We need the fixed pivot for three cam follower levers in a diesel engine. Measure everything from its middle.

- Lever bores are 25.000 to 25.013 mm, centred at 0 and ±43.6 mm. The outermost hub faces lie at ±58.1 mm, and a DIN 471 ring, 25 × 1.2, goes outside each.
- Two M12 bolts cross the pivot at ±77.5 mm; flanges 26 mm, heads 13 mm high. Pads lie 6.5 mm below the axis, a pipe 25 mm above.
- Oil at 3 to 5 bar and up to 120 °C comes up one bolt hole. It must reach a 5 mm wide pocket at each lever's centre, on the arm's side, square to the bolts. Cup plugs 9 × 2 are in stock.

The levers rock 13 degrees and press with 2.4 kN in the middle, 0.65 kN each side. Fitters may put it in either way round. Yearly need: 24,000.

The levers' bores settle the diameter, and it leaves room for the bolts: a 14 mm hole, countersunk to 16 mm, between flats 13 mm apart leaves 2.7 mm of steel each side at the flat's face. The flats put the axis 6.5 mm above the pads and the bolt heads at 19.5 mm, under the pipe.

C45 bar is turned, milled and drilled, then induction hardened and ground to 24.96 mm, since the levers rock directly on it. 

A 7.8 mm bore from end to end joins both bolt holes. Each end has a 9 mm seat, 2.5 mm deep, and its shoulder stops the plug 1 mm short of the bolt hole. At each lever a 3 mm port runs right through, midway between the flats. With everything symmetric, the shaft works either way round.

Grooves of 23.9 × 1.3 mm start at ±58.2 mm, 0.1 mm outside the hubs. Bending peaks in the middle, at 115 N m / 1.51 cm³ = 76 MPa without the port. With the port in line with the load it is 115 N m / 1.21 cm³ = 95 MPa, and up to 3 × 76 = about 230 MPa at the port's edge. C45 yields above 300 MPa. The load comes and goes with each cam lobe, so the edge sees 115 ± 115 MPa. Even unhardened, C45 with a tensile strength of 580 MPa bears about ± 0.4 × 580 × (1 − 115 / 580) = ± 186 MPa there.

The part in OpenSCAD (millimetres):

```openscad
// Shaft, along X from its middle. The bolts run along Y, which is the brief's up and down; the ports run along Z.

$fn = 96;
eps = 0.01;

PIVOT_PLAY = 0.04;
HUB_GAP = 0.1;  // at each hub face
CHAMFER = 0.5;
PIVOT_D = 25;
SHAFT_L = 176;
SHAFT_D = PIVOT_D - PIVOT_PLAY;
FLAT_L = 26.5;
FLAT_T = 13;
FLAT_FILLET = 1;
END_CHAMFER = 1;
BOLT_D = 14;  // for M12 flange bolts, whose heads also seal the oil in
BOLT_PITCH = 155;
BOLT_CSK = 16;
OIL_BORE_D = 7.8;  // runs from end to end
PLUG_D = 9;
PLUG_H = 2;
PLUG_SEAT = PLUG_H + CHAMFER;  // its shoulder lies in the wall outside the bolt hole
PORT_D = 3;  // right through at each pivot, so that the shaft oils any way round
PORT_CSK = 4;
GROOVE_D = 23.9;  // for DIN 471 25 x 1.2
GROOVE_W = 1.3;
VALVE_HUB_W = 29;
INJECTOR_HUB_W = 58;
VALVE_X = (INJECTOR_HUB_W + VALVE_HUB_W) / 2 + HUB_GAP;
GROOVE_X = VALVE_X + VALVE_HUB_W / 2 + HUB_GAP;

// 90 degree cone, d wide at z = 0 and pointing down
module countersink(d) {
    translate([0, 0, -d / 2])
        cylinder(h = d / 2 + eps, r1 = 0, r2 = d / 2 + eps);
}

// Through hole along Z, countersunk at both ends
module csk_hole(d, csk, l) {
    cylinder(h = l + 2 * eps, d = d, center = true);
    for (a = [0, 180])
        rotate([a, 0, 0])
            translate([0, 0, l / 2])
                countersink(csk);
}

module blank() {
    rotate([0, 90, 0])
        hull() {
            cylinder(h = SHAFT_L - 2 * END_CHAMFER, d = SHAFT_D, center = true);
            cylinder(h = SHAFT_L, d = SHAFT_D - 2 * END_CHAMFER, center = true);
        }
}

module grooves() {
    groove_mid = GROOVE_X + GROOVE_W / 2;
    for (x = [-groove_mid, groove_mid])
        translate([x, 0, 0])
            rotate([0, 90, 0])
                difference() {
                    cylinder(h = GROOVE_W, d = GROOVE_D + 4, center = true);
                    cylinder(h = GROOVE_W + 2 * eps, d = GROOVE_D, center = true);
                }
}

module flats() {
    for (x = [-1, 1], y = [-1, 1])
        translate([x * SHAFT_L / 2, y * (FLAT_T + PIVOT_D) / 2, 0])
            linear_extrude(height = 2 * PIVOT_D, center = true)
                offset(r = FLAT_FILLET)
                    offset(delta = -FLAT_FILLET)
                        square([2 * FLAT_L, PIVOT_D], center = true);
}

module bolt_holes() {
    for (x = [-BOLT_PITCH / 2, BOLT_PITCH / 2])
        translate([x, 0, 0])
            rotate([90, 0, 0])
                csk_hole(BOLT_D, BOLT_CSK, FLAT_T);
}

module plug_seats() {
    for (side = [1, -1])
        rotate([0, side * 90, 0])
            translate([0, 0, SHAFT_L / 2]) {
                translate([0, 0, -PLUG_SEAT])
                    cylinder(h = PLUG_SEAT + eps, d = PLUG_D);
                countersink(PLUG_D + 2 * CHAMFER);
            }
}

// One at each pivot, midway between the flats
module shaft_ports() {
    for (x = [-VALVE_X, 0, VALVE_X])
        translate([x, 0, 0])
            csk_hole(PORT_D, PORT_CSK, SHAFT_D);
}

module oil_bore() {
    rotate([0, 90, 0])
        cylinder(h = SHAFT_L + 2 * eps, d = OIL_BORE_D, center = true);
}

difference() {
    blank();
    grooves();
    flats();
    bolt_holes();
    plug_seats();
    shaft_ports();
    oil_bore();
}
```
